The stator core of an eight-pole servo motor is a stack of identical sheets, 126 mm long. Design the sheet.

- Rotor 84 mm across, 1 mm air gap
- Twelve teeth, each with its own coil, wound by a needle that needs 2.5 mm between coils
- 2.4 mWb a pole, 233 Hz at rated speed; the motor has no fan or coolant, so iron loss must be low
- Shrunk into an aluminium housing bored 122 mm, which must grip up to 110 °C against 43 Nm
- The stack is joined by three welds that must not stand proud
- Sheets for 6,000 stacks a year, some two million

Loss at 233 Hz decides the sheet: M270-35A, 0.35 mm thick. Eddy loss goes with thickness squared, so 0.5 mm would double it. At two million a year a progressive die is the obvious tool.

The bore is 86 mm. Teeth are 11 mm wide and carry about 2.1 mWb, so 2.1/(11 × 126) gives 1.5 T. Slots end 54.5 mm from the axis, which leaves a yoke of about 6 mm at their corners and 1.6 T there. The 3 mm slot mouth passes the needle.

Outside, the sheet measures 122.23 mm. The aluminium outgrows the steel by 11.5 × 10⁻⁶ × 122 × 90 = 0.126 mm at 110 °C, so about 0.10 mm of grip remains. Three grooves of 1.2 mm radius take the welds below the surface. They lie behind teeth, where the yoke has metal to spare, and also clock the sheets in the stacking jig.

CAD program (CadQuery, mm):

```python
"""Lamination."""

from math import cos, radians, sin
import cadquery as cq

STATOR_D, STATOR_BORE, SHRINK_FIT = 122, 86, 0.23
SHEET = 0.35
SLOTS, TOOTH_W, SLOT_TOP, SLOT_BOTTOM, SLOT_MOUTH, SLOT_R = 12, 11, 44.5, 54.5, 3, 0.6
SLOT_ANGLE = 360 / SLOTS
SEAMS, SEAM_R = 3, 1.2


def slot_half(s):
    """Half the width of a slot at the distance s from the axis."""
    half = radians(SLOT_ANGLE / 2)
    return (s * sin(half) - TOOTH_W / 2) / cos(half)


def slot_corners():
    """The slot that lies along x, with its mouth."""
    side = [
        (STATOR_BORE / 2 - 1.5, SLOT_MOUTH / 2),
        (SLOT_TOP, SLOT_MOUTH / 2),
        (SLOT_TOP, slot_half(SLOT_TOP)),
        (SLOT_BOTTOM, slot_half(SLOT_BOTTOM)),
    ]
    return side + [(x, -y) for x, y in reversed(side)]


def at_slot_top(edge):
    """Whether an edge stands on the line where the mouth opens into the slot."""
    return abs(edge.Center().x - SLOT_TOP) < 1e-6


slot = cq.Workplane("XY").polyline(slot_corners()).close().extrude(SHEET)
slot = slot.edges("|Z and >X").fillet(SLOT_R)
slot = slot.edges("|Z").filter(lambda e: at_slot_top(e) and abs(e.Center().y) < SLOT_MOUTH).fillet(0.3)
slot = slot.edges("|Z").filter(lambda e: at_slot_top(e) and abs(e.Center().y) > SLOT_MOUTH).fillet(0.4)

lamination = (
    cq.Workplane("XY")
    .circle((STATOR_D + SHRINK_FIT) / 2)
    .circle(STATOR_BORE / 2)
    .extrude(SHEET)
)
for i in range(SLOTS):
    lamination = lamination.cut(slot.rotate((0, 0, 0), (0, 0, 1), (i + 0.5) * SLOT_ANGLE))

# Grooves for the three weld seams, which also clock the sheets in the stacking jig
seams = cq.Workplane("XY").polarArray(STATOR_D / 2, 90, 360, SEAMS).circle(SEAM_R).extrude(SHEET)

result = lamination.cut(seams)
```
